This housing bolts a planetary gearmotor to its machine and carries the output bearing. Measured forward from the machine's face, it enters a sharp-edged 100 H7 through-bore 12 mm deep, on a 105 mm square pad with four M8 on a 120 circle; the bearing's 80 mm outer ring lies from 7 to 20, may be backed down to 73 mm, and is clamped by a ring that starts at 12.2 with eight M3 on an 87 circle from 0°; the ring gear's 95 mm flange seats at -11.5, with a 78 mm tube reaching to -1, six M5 from 30° and two 4 mm dowels at 0° and 180°, all on an 87 circle; an adapter with a 95 mm spigot and a 95 x 1.5 O-ring closes the back at -20.5. Loads are 33.6 N m, 2,400 N radial at 30 and 1,900 N rearward, at up to 80 °C, on 3,000 pieces a year.

Bearing and ring gear must share one axis, hot or cold. An aluminium seat would open about 0.05 mm round the bearing at 80 °C, so the case is C45 steel.

The finished piece weighs about 0.9 kg. Cut from 140 mm bar it would start at about 4 kg, so at this volume it is drop-forged, then turned, drilled and ground.

- The 95 and 80 mm seats and the pilot are ground, the two seats in one holding.
- The bearing sits 5 mm deep against a 4 mm web with a 73 mm bore. Rearward thrust shears that web at only 1,900 / (π x 79 x 4) = 2 MPa.
- Behind the web, a 79 mm bore clears the ring gear's tube by 0.5 mm a side.
- The pilot's root is undercut 0.4 by 2 mm, so the flange seats on the sharp-edged bore.
- The flange is 12 mm thick. Its corners are trimmed to 139 mm, which leaves 5 mm outside each 9 mm hole.
- The M5 and M3 threads are blind, so that no grease leaves through them. At 90° and 270°, though, they share an axis, and M5 threads 10 mm deep, drilled 12, would leave only 0.5 mm of steel between their drill points, which ordinary depth tolerances can use up. So the M5 threads are 9 mm deep and drilled 11, which leaves 1.5 mm; the screws reach 8 mm in.

CAD program (CadQuery, mm):

```python
"""Gear case. It centres both the ring gear and the main bearing, in seats that are ground in one holding.

z = 0 is its rear face, 20.5 behind the machine's face, and z runs forward.
Names that end in _X count from the adapter's rear face, 44.5 further back.
"""

import math
import cadquery as cq

GROUND_PLAY = 0.03
EDGE = 0.3
ROOT = 0.6  # round root of a loaded shoulder
DRILL_POINT = 140
PITCH = {2.5: 0.45, 3: 0.5, 4: 0.7, 5: 0.8, 6: 1, 10: 1}  # M10 is the fine thread
MAIN_BEARING, MAIN_SHOULDERS = (50, 80, 13), (57, 73)  # CRBH5013; the case's 80 mm seat for it is H6
BARREL = 101
ADAPTER_LENGTH = 44.5
CASE_BAND, CASE_SQUARE, CASE_FLANGE, CASE_CORNERS = 8.5, 105, 12, 139
CASE_PILOT, CASE_PILOT_LENGTH, CASE_PCD, CASE_HOLE = 100, 12, 120, 9  # 105 mm gearhead flange: four M8, pilot h7
NOSE_LENGTH = 16
UNDERCUT = (0.4, 2)  # depth and width at the pilot's root, so that the flange seats on a sharp-edged bore
RING_SEAT = 95
ADAPTER_SPIGOT = 5
CASE_BORE = 79
CASE_WEB = 4
CASE_O_RING = 1.5
O_RING_SQUEEZE = 0.8
BOLT_PCD = 87
BOLT_ANGLES = range(30, 360, 60)
NOSE_PCD = 87
NOSE_ANGLES = range(0, 360, 45)
DOWEL = 4
DOWEL_LENGTH = 10
DOWEL_ANGLES = (0, 180)
DOWEL_SINK = 0.5  # the ring gear's dowels end under its face, on which the adapter seats
RING_FLANGE = 4
OUTPUT_LENGTH = 10
OUTPUT_PROUD = 2
CASE_LENGTH = CASE_BAND + CASE_FLANGE + CASE_PILOT_LENGTH
NOSE_X = ADAPTER_LENGTH + CASE_LENGTH
OUTPUT_X = NOSE_X + NOSE_LENGTH + OUTPUT_PROUD
OUTPUT_BACK_X = OUTPUT_X - OUTPUT_LENGTH
MAIN_BEARING_X = OUTPUT_BACK_X - MAIN_BEARING[2]


def polar(radius, angle):
    return radius * math.cos(math.radians(angle)), radius * math.sin(math.radians(angle))


def circle_of(pcd, angles):
    return [polar(pcd / 2, angle) for angle in angles]


def stepped(z, *steps):
    """An outline from z on, through steps of (diameter, end z, chamfer at its start, chamfer at its end)."""
    corners = []
    for d, end, first, last in steps:
        corners += [(d, z, first), (d, end, last)]
        z = end
    return corners


CORNER_ANGLES = range(45, 360, 90)
CASE_HOLES = circle_of(CASE_PCD, CORNER_ANGLES)
BOLT_HOLES, DOWEL_HOLES = circle_of(BOLT_PCD, BOLT_ANGLES), circle_of(BOLT_PCD, DOWEL_ANGLES)
NOSE_HOLES = circle_of(NOSE_PCD, NOSE_ANGLES)
BOLT_THREAD = 9  # the screws reach 8 in; at 90 and 270 degrees the drill points stay 1.5 clear of the nose screws' holes
NOSE_THREAD = 8.5
DOWEL_DEPTH = DOWEL_LENGTH - RING_FLANGE
CASE_OUTSIDE = stepped(0, (BARREL, CASE_BAND, EDGE, 0), (CASE_CORNERS, CASE_BAND + CASE_FLANGE, EDGE, EDGE), (CASE_PILOT - GROUND_PLAY, CASE_LENGTH, 0, 1.2))
CASE_INSIDE = stepped(
    0, (RING_SEAT + 2 * O_RING_SQUEEZE * CASE_O_RING, 2, EDGE, 0), (RING_SEAT, ADAPTER_SPIGOT + RING_FLANGE, EDGE, 0),
    (CASE_BORE, MAIN_BEARING_X - CASE_WEB - ADAPTER_LENGTH, EDGE, 0), (MAIN_SHOULDERS[1], MAIN_BEARING_X - ADAPTER_LENGTH, 0, EDGE), (MAIN_BEARING[1], CASE_LENGTH, 0, EDGE))


def chamfered(corners):
    """The corners of a closed outline, each broken one replaced by two."""
    points = []
    for before, (d, z, size), after in zip([corners[-1], *corners], corners, [*corners[1:], corners[0]]):
        if not size:
            points.append((d, z))
            continue
        for other in (before, after):
            share = size / math.hypot((other[0] - d) / 2, other[1] - z)
            points.append((d + (other[0] - d) * share, z + (other[1] - z) * share))
    return points


def revolved(outline):
    """The solid of a closed outline of (diameter, z)."""
    return cq.Workplane("XZ").polyline([(d / 2, z) for d, z in outline]).close().revolve(360, (0, 0, 0), (0, 1, 0))


def drill_depth(size, thread):
    return thread + 2.5 * PITCH[size]


def drill_tip(d):
    return d / 2 / math.tan(math.radians(DRILL_POINT / 2))


def tapped_hole(size, thread):
    """A blind tapped hole from z = 0 down, with the tap drill's run-on and point."""
    core, depth = size - PITCH[size], drill_depth(size, thread)
    return revolved([(0, -depth - drill_tip(core)), (core, -depth), (core, -thread), (size, -thread), (size, 0), (0, 0)])


def tapped_holes(plane, points, size, thread):
    hole = tapped_hole(size, thread).val()
    return cq.Workplane(plane).pushPoints(points).eachpoint(lambda location: hole.moved(location), True)


def facing_back(z):
    """A rear face, for holes that are drilled toward the front."""
    return cq.Plane(origin=(0, 0, z), xDir=(1, 0, 0), normal=(0, 0, -1))


def is_barrel_root(edge):
    return (
        edge.geomType() == "CIRCLE"
        and abs(edge.radius() - BARREL / 2) < 1e-3
        and abs(edge.Center().z - CASE_BAND) < 1e-3
    )


pilot_groove = (
    cq.Workplane("XY", origin=(0, 0, CASE_BAND + CASE_FLANGE))
    .circle(CASE_PILOT / 2)
    .circle(CASE_PILOT / 2 - UNDERCUT[0])
    .extrude(UNDERCUT[1])
)
flange_holes = cq.Workplane("XY").pushPoints(CASE_HOLES).circle(CASE_HOLE / 2).extrude(CASE_LENGTH)
ring_face = facing_back(ADAPTER_SPIGOT + RING_FLANGE)
nose_face = cq.Plane(origin=(0, 0, CASE_LENGTH), xDir=(1, 0, 0), normal=(0, 0, 1))
dowel_holes = cq.Workplane(ring_face).pushPoints(DOWEL_HOLES).circle(DOWEL / 2).extrude(-(DOWEL_DEPTH + DOWEL_SINK))

case = (
    revolved(chamfered([*CASE_OUTSIDE, *CASE_INSIDE[::-1]]))
    .edges()
    .filter(is_barrel_root)
    .fillet(ROOT)
    .cut(pilot_groove)
    .intersect(cq.Workplane("XY").box(CASE_SQUARE, CASE_SQUARE, 2 * CASE_LENGTH))
    .cut(flange_holes)
    .cut(tapped_holes(ring_face, BOLT_HOLES, 5, BOLT_THREAD))
    .cut(dowel_holes)
    .cut(tapped_holes(nose_face, NOSE_HOLES, 3, NOSE_THREAD))
)

result = case
```
